Fitters must look into a closed gear case to read the backlash and the marking on the teeth, and afterwards shut it oil-tight. The case's back is only 4 mm steel, too thin for threads. Give the opening a firm rim.

The opening is Ø90, in a flat panel about 133 mm wide. The rim goes on the outside, round the same centre. A flat cover with a 0.5 mm gasket closes it by six M6 screws on Ø106, the first level with the centre. The screws enter the rim by 5.9 mm. A Ø20 drain boss sits 93 mm below the centre.

Oil stands up to the centre of the opening and splashes above it, but has no pressure to speak of. No screw hole may open into the oil. We need 1,000 a year.

The rim gives the thin wall a stiff, flat face and enough depth for thread. A plain ring does both. I cut it by laser from 8 mm S235, which welds to the case, then tumble it and drill and tap the six holes.

The bore is Ø90, flush with the opening, so nothing narrows the view or the reach. The outside is Ø122. That puts the M6 holes midway, with 5 mm of metal on each side for the gasket to seal on, and leaves more than 5 mm of flat panel at either side for the weld. The drain boss stays 22 mm away.

At 8 mm thick, the ring takes the screws' 5.9 mm with 2.1 mm to spare, so they never press on the wall behind. That wall also covers the tapped holes at the back, but it does not seal them. They go right through the ring, and with a weld round the outside only, oil would creep in from the bore between ring and wall, and out along the threads. So I have the seam between ring and wall welded oil-tight round the Ø90 bore as well, by TIG without filler, so that it stays flush. It lies only 8 mm deep in the bore, where the torch reaches it from outside.

CAD program (OpenSCAD, mm):

```openscad
// Hatch ring.

$fn = 96;

// the hand hole in the case's back
hatch_bore = 90;
hatch_d = 122;
hatch_t = 8;
hatch_pcd = 106;
hatch_bolts = 6;

eps = 0.01;

module circle_of(pcd, count, start = 0) {
    for (k = [0 : count - 1])
        rotate([0, 0, start + 360 * k / count])
            translate([pcd / 2, 0, 0])
                children();
}

module ring(bore, outside, height) {
    difference() {
        cylinder(h = height, d = outside, $fn = 180);
        translate([0, 0, -eps])
            cylinder(h = height + 2 * eps, d = bore, $fn = 180);
    }
}

// Welded to the case oil-tight round outside and bore, as the M6 holes go right through
difference() {
    ring(hatch_bore, hatch_d, hatch_t);
    circle_of(hatch_pcd, hatch_bolts)
        translate([0, 0, -eps])
            cylinder(h = hatch_t + 2 * eps, d = 6);  // M6
}
```
